Two of these posts hold a hydraulic valve pack of about 40 kg upright on an underwater vehicle's aluminium deck, and carry a filter shelf on top, about 9 kg with its filter. They stand 200 mm apart, the after one at the middle of the pack's 520 mm length. Taking the deck as datum, the shelf's underside is at 382 mm. The pack's flat back stands against the posts' outboard faces and has M10 threads, 23 mm deep, on each post's middle line at heights of 167 and 317 mm. A spanner can only come from the inboard side. Shocks reach 2 g in any direction, and the vehicle dives to 800 m. Forty-eight are needed a year.

A post that can be bolted from one side only suggests a hollow section with the screw heads inside it. I use 50.8 mm square 6061 tube with 4.76 mm walls, sawn to 382.1 mm, so that it welds to deck and shelf.

At each bolt height an 11 mm hole passes the outboard wall, and an 18 mm hole in the inboard wall lets the 16 mm screw head through. The screw then clamps one wall only. A long bolt through both walls would squeeze the tube. An M10 × 25 screw reaches 20 mm into the pack.

The pack's middle lies at the after post, so I count the whole load on that one. At 2 g the pack pushes sideways with 0.78 kN, 242 mm above the deck, and the shelf and filter with 0.18 kN at about 450 mm. Together they bend the tube to about 22 MPa, so strength doesn't govern.

The open bolt holes flood the tube, so the sea doesn't load its walls. Two 12 mm cross holes lie 70 mm from the ends, and the lower one drains the post on deck to well below the bolts.

The part in build123d (millimetres):

```python
"""Pack stand, drawn lying along x about its middle: x points up, z inboard, and the deck is at x = -191.06.

STAND_TOP, DECK and the pack's height of 385 count from the underside of the vehicle's skids.
"""

from build123d import *

UP = (0, 0, 1)
PX = (1, 0, 0)
PY = (0, 1, 0)
BOTH = (-1, 1)
THICK_PLATE = 15.88
CLEAR = {3: 3.4, 4: 4.5, 5: 5.5, 6: 6.6, 8: 9, 10: 11, 12: 13.5, 16: 17.5}
SKID_T = 25.4
BEAM_W = 50.8
RAIL_H = 101.6
BEAM_WALL = 9.53
STAND_WALL = 4.76
RAIL_TOP = SKID_T + RAIL_H
DECK = RAIL_TOP + THICK_PLATE
STAND_TOP = 525
THRUSTER_PACK_AT = (400, 560, 385)
STAND_BOLTS = 150
BELOW = (Align.CENTER, Align.CENTER, Align.MAX)


def spot(at, way=UP, across=None):
    """A place whose z points along way, and whose x along across."""
    return Plane(origin=at, z_dir=way, x_dir=across or (PY if abs(way[0]) > 0.9 else PX)).location


def drill(places, d, depth):
    """Holes that go down from each place."""
    with Locations(*places):
        Cylinder(d / 2, depth, align=BELOW, mode=Mode.SUBTRACT)


def span(width, middle=0):
    return middle - width / 2, middle + width / 2


def box_section(length, width, height, wall=BEAM_WALL):
    """Box tube along x, about its middle."""
    with BuildPart() as beam:
        with BuildSketch(Plane.YZ):
            Rectangle(width, height)
            Rectangle(width - 2 * wall, height - 2 * wall, mode=Mode.SUBTRACT)
        extrude(amount=length / 2, both=True)
    return beam.part


def flooded_beam(length, width, height, wall=BEAM_WALL):
    """A frame member with a hole near each end, by which it floods and drains."""
    with BuildPart() as beam:
        add(box_section(length, width, height, wall))
        drill([spot((s * (length / 2 - 70), width / 2, 0), PY) for s in BOTH], 12, width)
    return beam.part


middle = (STAND_TOP + DECK) / 2
with BuildPart() as stand:
    add(flooded_beam(STAND_TOP - DECK, BEAM_W, BEAM_W, STAND_WALL))
    holes = [Pos(z - middle, 0, BEAM_W / 2) for z in span(STAND_BOLTS, THRUSTER_PACK_AT[2])]
    drill(holes, CLEAR[10], BEAM_W)
    drill(holes, 18, STAND_WALL)  # the screws' heads pass the inboard wall

result = stand.part
```
